An induction motor in a router spindle needs the core of its rotor, which carries four-pole flux and a copper cage at up to 21,000 rpm and passes 2.3 N·m to the shaft. With the core's front end as datum, the stator surrounds it from 0 to 90 mm with a 50 mm bore, for an air gap of 0.25 to 0.4 mm peaking at 0.55 T, and the shaft's seat is 28.045 mm across. Eighteen 4 mm copper bars on a 43 mm circle pass through to end rings of 36 mm bore, are brazed there and must afterwards sit tight in the core, a 35 mm hub bears on each end face, and yearly need is 1,500 cores.

The core is stacked from 0.35 mm sheets of M270-35A, which limit the eddy currents caused by passing stator teeth. That is 90 / 0.35 = 257 sheets a core and about 386,000 a year, enough to pay for a stamping die. Bore and outside are ground true to each other after the cage is brazed. The outside is 49.4 mm, for a 0.3 mm gap.

The 4.1 mm holes let the bars slide in. Each opens to the rim through a 1 mm slit. Without it, a bridge of iron 1.15 mm thick would lead flux past the bar. The slit also admits a blade that spreads the bar tight after brazing. Between holes 3.4 mm of iron remains, carrying 0.55 × 8.6 / 3.4 = 1.4 T.

The 28 mm bore is shrunk on with 0.045 mm of grip, which carries the 2.3 N·m without a key.

The part in CadQuery (millimetres):

```python
"""Rotor core."""

import cadquery as cq

CORE_L = 90
STATOR_BORE = 50
AIR_GAP = 0.3
BARS = 18
BAR_D = 4
BAR_HOLE = 4.1
BAR_PCD = 43
BAR_SLIT = 1
ROTOR_BORE = 28
ROTOR_D = STATOR_BORE - 2 * AIR_GAP


def circle(pcd, count, start=0):
    return cq.Workplane("XY").polarArray(pcd / 2, start, 360, count)


def cage_plate(bore, d, length):
    plate = cq.Workplane("XY").circle(d / 2).circle(bore / 2).extrude(length)
    holes = circle(BAR_PCD, BARS).circle(BAR_HOLE / 2).extrude(length)
    return plate.cut(holes)


stock = 0

plate = cage_plate(ROTOR_BORE - 2 * stock, ROTOR_D + 2 * stock, CORE_L)

# open slots, so that the flux can't bypass the bars
slots = circle(ROTOR_D, BARS).rect(BAR_D, BAR_SLIT).extrude(CORE_L)
core = plate.cut(slots)

result = core
```
